- When power is off, someone must turn a gripper's lead screw by hand through this part, which sits on the motor shaft.
- Datum: the front face of the front bearing, z forwards. Shaft 8.005 mm, ending at z = 7.
- Only the bearing's inner ring, 11.5 mm across, may be touched.
- The part enters with the rotor through a 16.2 mm bore in the motor's cap, and turns in it up to z = 4.
- The gripper's nut comes down to z = 7.4.
- Tool: a 1.5 mm pin, radially through a window at z = 5.3, which allows a swing of 17° each way.
- Torque up to 100 N mm by hand; 1,000 rpm under power.
- Yearly need 1,000.

The window allows 34° of swing, so the grips for the pin may be at most that far apart. Twelve holes stand every 30°, and each stroke of the pin brings the next one into reach.

The wheel is 15.4 mm across, 0.4 mm clear of the cap's bore all round. That is nearly the largest that can enter, and it gives the holes their depth. The pin is pushed from outside the body, so it levers on the mouth and the bottom of its hole, 2.6 mm apart, with up to 100 / 2.6 = 38 N, which is little for brass. The holes are 1.6 mm wide and 2.6 mm deep, which leaves 1.1 mm of wall to the shaft.

A nose 11 mm across and 1 mm high rests on the bearing's inner ring and keeps the rim off the shield. The wheel ends level with the shaft at z = 7, just under the nut.

Brass bar is turned and bored in one chucking and drilled in an indexing jig. The bore is 7.99 mm, a light press that retaining compound backs up.

CAD program (FreeCAD, mm):

```python
"""Release wheel. Its nose stands on the front bearing's inner ring at z = 0."""

import FreeCAD as App
import Part
from FreeCAD import Vector

LEAD_IN = 0.3
FRONT_CAP_H = 8
BEARING_BORE = 8
BEARING_H = 6
SCREW_Z = 5
JOURNAL_PRESS = 0.005
COLLAR_D = 11
WHEEL_D, WHEEL_NOSE_H, WHEEL_PRESS, WHEEL_HOLES, WHEEL_HOLE_D, WHEEL_HOLE_L = 15.4, 1, 0.015, 12, 1.6, 2.6
RELEASE_Z = 3.3
WHEEL_Z = BEARING_H - FRONT_CAP_H
WHEEL_BORE = BEARING_BORE + JOURNAL_PRESS - WHEEL_PRESS


def rims(part, z, *diameters):
    """The round edges of these diameters at height z."""
    circles = [e for e in part.Edges if isinstance(e.Curve, Part.Circle) and abs(e.CenterOfMass.z - z) < 0.01]
    return [e for e in circles if any(abs(2 * e.Curve.Radius - d) < 0.01 for d in diameters)]


height = SCREW_Z - WHEEL_Z
wheel = Part.makeCylinder(COLLAR_D / 2, WHEEL_NOSE_H)
wheel = wheel.fuse(Part.makeCylinder(WHEEL_D / 2, height - WHEEL_NOSE_H, Vector(0, 0, WHEEL_NOSE_H)))
wheel = wheel.cut(Part.makeCylinder(WHEEL_BORE / 2, height + 2, Vector(0, 0, -1))).removeSplitter()
wheel = wheel.makeChamfer(LEAD_IN, rims(wheel, 0, WHEEL_BORE))

pin_hole = Part.makeCylinder(
    WHEEL_HOLE_D / 2,
    WHEEL_HOLE_L + 1,
    Vector(WHEEL_D / 2 - WHEEL_HOLE_L, 0, RELEASE_Z - WHEEL_Z),
    Vector(1, 0, 0),
)
for i in range(WHEEL_HOLES):
    wheel = wheel.cut(pin_hole.rotated(Vector(0, 0, 0), Vector(0, 0, 1), i * 360 / WHEEL_HOLES))

result = wheel
Part.show(result)
```
